This is the top of a drone's pump box, and the whole box hangs from it. Datum: the middle of its lower rim, z up.

- The box is 192 × 120 mm with a 3 mm rim. Four posts, 6 mm across, touch the lid at (±90, ±54), with 2.3 mm pilot holes 11 mm deep. Between them a foam gasket is squeezed to 2 mm.
- Two hanging straps, 2 mm thick, lie on the top at z = 17. They are held by 2.9 × 9.5 tapping screws at (-58, ±30) and (56, ±30).
- A toggle switch with an M6 neck at (-2, -42).
- M12 cable glands at (-41, 24) and (78, 24), with nuts inside.
- Load: 150 N through the strap screws in a hard landing. It acts about 130 mm from the middle toward -x, where a spray lance 1 m long sticks out of the box.
- Spray from all sides; 40 a year.

A deep lid with bosses, sunk holes and an exact rim, wanted 40 times a year, suits powder-printed PA12. It needs no mould, and every feature comes out in one piece.

Walls and roof are 3 mm thick. The rim follows the box and widens to a solid block at each corner. There 6.2 mm holes sink the screw heads to 3 mm above the rim, so 13 mm screws reach 10 mm into the posts. The lid stops on the posts, which sets the gasket's squeeze whatever the torque.

The straps hold four 9 mm bosses under the roof, but the lance's overhang loads them unevenly. Moments about the rear strap give the front one 150 × (130 + 56) / 114 = 245 N, about 122 N a screw, while the rear one is pressed on the lid with 95 N. Prying by the bent strap can double the pull, to about 245 N a screw. Some 5 mm of full thread in PA12, at a cautious 20 MPa in shear, holds π × 2.9 × 5 × 20 = 910 N. The bosses' 2.3 mm pilot holes are 9 mm deep, for the 7.5 mm of screw below the strap, and closed at the bottom against water. The switch gets a 6.2 mm hole, the glands 12.3 mm. A plain nut would leave the switch's neck and lever open to the spray, so a rubber sealing boot with an M6 × 0.75 thread takes its place. It covers the lever, and its rim is screwed down on the flat roof round the hole. A 1 mm chamfer breaks the top edge.

The part in build123d (millimetres):

```python
"""Box lid."""

from build123d import *

def corners(x, y, x0=0, y0=0):
    return [(x0 + a * x, y0 + b * y) for a in (-1, 1) for b in (-1, 1)]


PILOT, PILOT_CLEAR = 2.3, 3.2  # for 2.9 tapping screws
PRINT_PLAY = 0.3  # on the diameter of a closed bore in sintered nylon
STRAP_X = (-62, 52)
STRAP_SCREWS = (-30, 30)
BOX_X = -4
BOX_L = 192
BOX_W = 120
LID_H = 17
BOX_WALL = 3
BOX_SCREWS = corners(BOX_L / 2 - 6, BOX_W / 2 - 6)
SWITCH_AT, GLANDS = (-2, -42), [(-41, 24), (78, 24)]  # for the radio's lead and for the supply
GLAND_THREAD = 12
ADD, CUT = Mode.ADD, Mode.SUBTRACT
MIDDLE = [(0, 0)]
ON_FOOT = (Align.CENTER, Align.CENTER, Align.MIN)


def boss(d, z0, z1, at=MIDDLE, mode=ADD):
    with Locations(*[(x, y, min(z0, z1)) for x, y in at]):
        Cylinder(d / 2, abs(z1 - z0), align=ON_FOOT, mode=mode)


def hole(d, z0, z1, at=MIDDLE):
    boss(d, z0, z1, at, CUT)


def pad(x, y, z, corner=0, mode=ADD):
    """A block between two values on each axis, its upright edges rounded."""
    with BuildSketch(Plane.XY.offset(min(z))) as plan:
        with Locations((sum(x) / 2, sum(y) / 2)):
            if corner:
                RectangleRounded(abs(x[1] - x[0]), abs(y[1] - y[0]), corner)
            else:
                Rectangle(abs(x[1] - x[0]), abs(y[1] - y[0]))
    extrude(plan.sketch, abs(z[1] - z[0]), mode=mode)


def across(width, middle=0):
    return middle - width / 2, middle + width / 2


def box_wall():
    with BuildSketch() as plan:
        RectangleRounded(BOX_L, BOX_W, 4)
        RectangleRounded(BOX_L - 2 * BOX_WALL, BOX_W - 2 * BOX_WALL, 1, mode=CUT)
        with Locations(*BOX_SCREWS):
            RectangleRounded(10, 10, 3)
    return plan.sketch


LID_BOSSES = [(x - BOX_X, y) for x in STRAP_X for y in STRAP_SCREWS]

with BuildPart() as p:
    pad(across(BOX_L), across(BOX_W), (LID_H - BOX_WALL, LID_H), 4)
    extrude(box_wall(), LID_H)
    chamfer(p.faces().sort_by(Axis.Z)[-1].outer_wire().edges(), 1)
    boss(9, LID_H - 11, LID_H - 1, LID_BOSSES)
    hole(PILOT, LID_H - 9, LID_H, LID_BOSSES)
    hole(6.2, 3, LID_H, BOX_SCREWS)
    hole(PILOT_CLEAR, 0, 3, BOX_SCREWS)
    hole(6.2, 0, LID_H, [SWITCH_AT])  # sealed by the switch's rubber boot
    hole(GLAND_THREAD + PRINT_PLAY, 0, LID_H, GLANDS)

result = p.part
```
